The hood of our soldering machine is 1.5 mm steel, too thin for threads, and its outside must stay smooth. Inside it we hang monitor brackets, a work light and door switches. Each of these has pairs of 4.5 holes, 40 apart, for M4 screws. I want one piece that gives them threads anywhere on the inner face.

The tightest place is beside a door: the pair of screws stands on a line 11 from the edge of the opening, parallel to it. The longest screws reach 4.5 past the fitting's face and must not press on the hood's sheet.

Loads are small: a monitor of 0.7 kg with its bracket on two such pieces, and a door catch that pulls with 40 N. The hood is painted as a whole afterwards. Ten go into each machine, so 1,500 a year.

Ten places, one part: a flat steel pad with two M4 threads 40 apart, welded to the inner face before painting. Common hood sheet is DC01, but that is cold-rolled and as a rule ends at 3 mm, so the pad must be ordered in hot-rolled S235JR, pickled free of scale. It welds easily to the hood and takes the same coat.

The thickness follows from the screws. They reach 4.5 in, so a 5 mm pad keeps their tips off the sheet and off the paint outside. The screws then hold by six turns of M4, far more than a 40 N catch needs.

At 18 wide, the pad ends 2 short of the door opening when its screws stand 11 from the edge; that strip leaves room for the weld. At 56 long, it has 8 beyond each screw.

It is laser-cut with corners rounded to 3, then tapped through. It has no front or back, so it can't be welded on the wrong way round.

The part in FreeCAD (millimetres):

```python
"""Weld pad. Gives monitors and door switches their threads inside the hood"""

import FreeCAD as App
import Part
from FreeCAD import Vector

DOWN = Vector(0, 0, -1)

PAD_SIZE = (18, 56)
PAD_T = 5
PAD_HOLES = (-20, 20)

pad = Part.makeBox(PAD_SIZE[0], PAD_SIZE[1], PAD_T, Vector(-PAD_SIZE[0] / 2, -PAD_SIZE[1] / 2, -PAD_T))
pad = pad.makeFillet(3, [e for e in pad.Edges if e.BoundBox.ZLength > PAD_T / 2])

holes = [Part.makeCylinder(4 / 2, PAD_T, Vector(0, y, 0), DOWN) for y in PAD_HOLES]

result = pad.cut(holes)
Part.show(result)
```
